Joint between a tripod's leg and its brace. Three per tripod, 60,000 a year.

- Leg: coated steel tube, 20 mm outside, with a 5.3 mm cross hole for an M5 screw that fixes the part.
- Brace: 14 mm steel tube, hinged on a second M5 screw that is parallel to the first and level with it, on the side towards the mast. The brace runs 6 mm past its hinge.
- The brace swings from 10 to 137 degrees, measured from the leg's lower end, and must touch neither leg nor joint on the way.
- Its hinge should lie close to the leg, no more than 22 mm from the leg's axis.
- The brace pulls with up to 370 N.
- Mud, rain and frost.

How close the hinge can come is set by the brace's square end. Its corner sweeps √(6² + 7²) = 9.2 mm round the hinge, and the leg's surface is 10 mm from its axis. That makes 19.2 mm; I take 20 mm.

The part is a saddle that slides over the leg, with a bore of 20.3 mm for the coat and a 2.3 mm wall. Two cheeks run to the hinge, 14.6 mm apart, which gives the brace 0.3 mm a side. The gap between them runs right through to the leg, so the brace can swing either way.

Each cheek is 3.2 mm thick: 185 N on 3.2 x 5 mm is 12 MPa, easy for glass-filled nylon. A height of 16 mm keeps the saddle from rocking on its screw. Flats on both sides seat that screw's head and nut.

It is injection moulded, drafted both ways from its middle, with pins for the holes.

The model, in OpenSCAD:

```openscad
// Leg clamp. A saddle that is bolted through the leg; its ears carry the brace.

$fn = 96;
eps = 0.01;

DRAFT = 0.6;  // on mouldings
SLOPE = tan(DRAFT);
HINGE_HOLE = 5.3;
CHEEKS_W = 21;
CHEEK_GAP = 14.6;
LEG_D = 20;
CLAMP_D = 25;
CLAMP_H = 16;
CLAMP_REACH = 20;
PADS_L = 11;
PADS_W = CLAMP_D + 0.4;

bore = LEG_D / 2 + 0.15;  // it slides over the leg's coat
cheeks_l = CLAMP_REACH + CLAMP_H;

// the bore and the gap both widen from the middle to the ends
wide = CLAMP_H * SLOPE;
half_gap = CHEEK_GAP / 2;

// block on z = 0 that narrows upwards on all four sides
module drafted_block(l, w) {
    linear_extrude(CLAMP_H / 2, scale = [(l - wide) / l, (w - wide) / w])
        square([l, w], center = true);
}

module ring() {
    cylinder(h = CLAMP_H / 2, r1 = CLAMP_D / 2, r2 = CLAMP_D / 2 - wide / 2, $fn = 360);
}

module pads() {
    drafted_block(PADS_L, PADS_W);
}

module cheeks() {
    translate([-cheeks_l / 2, 0, 0])
        drafted_block(cheeks_l, CHEEKS_W);
}

module half_clamp() {
    ring();
    pads();
    cheeks();
}

// inner corners where the ring meets the pads and cheeks,
// each with a radius that grows from zero with the draft
module inner_corners() {
    pad_y = sqrt(pow(CLAMP_D / 2, 2) - pow(PADS_L / 2, 2));
    cheek_x = -sqrt(pow(CLAMP_D / 2, 2) - pow(CHEEKS_W / 2, 2));

    // [corner, point straight inwards from the pad's or cheek's side]
    corners = [
        [[PADS_L / 2, pad_y], [0, pad_y]],
        [[-PADS_L / 2, pad_y], [0, pad_y]],
        [[cheek_x, CHEEKS_W / 2], [cheek_x, 0]],
    ];

    for (m = [0, 1], c = corners)
        mirror([0, m, 0])
            difference() {
                linear_extrude(CLAMP_H / 2)
                    polygon([c[0], c[1], [0, 0]]);
                translate([c[0][0], c[0][1], 0])
                    cylinder(h = CLAMP_H, r1 = 0, r2 = wide);
            }
}

module upper() {
    half_clamp();
    inner_corners();
}

module lower() {
    mirror([0, 0, 1])
        half_clamp();
}

module leg() {
    rotate_extrude($fn = 360)
        polygon([
            [0, -CLAMP_H],
            [bore + wide, -CLAMP_H],
            [bore, 0],
            [bore + wide, CLAMP_H],
            [0, CLAMP_H],
        ]);
}

module gap() {
    translate([-2 * CLAMP_REACH, 0, 0])
        rotate([90, 0, 90])
            linear_extrude(2 * CLAMP_REACH + eps)
                polygon([
                    [-half_gap - wide, -CLAMP_H],
                    [half_gap + wide, -CLAMP_H],
                    [half_gap, 0],
                    [half_gap + wide, CLAMP_H],
                    [-half_gap - wide, CLAMP_H],
                    [-half_gap, 0],
                ]);
}

module side() {
    rotate([90, 0, 0])
        linear_extrude(2 * CLAMP_D, center = true)
            difference() {
                hull()
                    for (x = [-CLAMP_REACH, CLAMP_REACH])
                        translate([x, 0])
                            circle(d = CLAMP_H);
                for (x = [0, -CLAMP_REACH])
                    translate([x, 0])
                        circle(d = HINGE_HOLE);
            }
}

intersection() {
    difference() {
        union() {
            upper();
            lower();
        }
        leg();
        gap();
    }
    side();
}
```
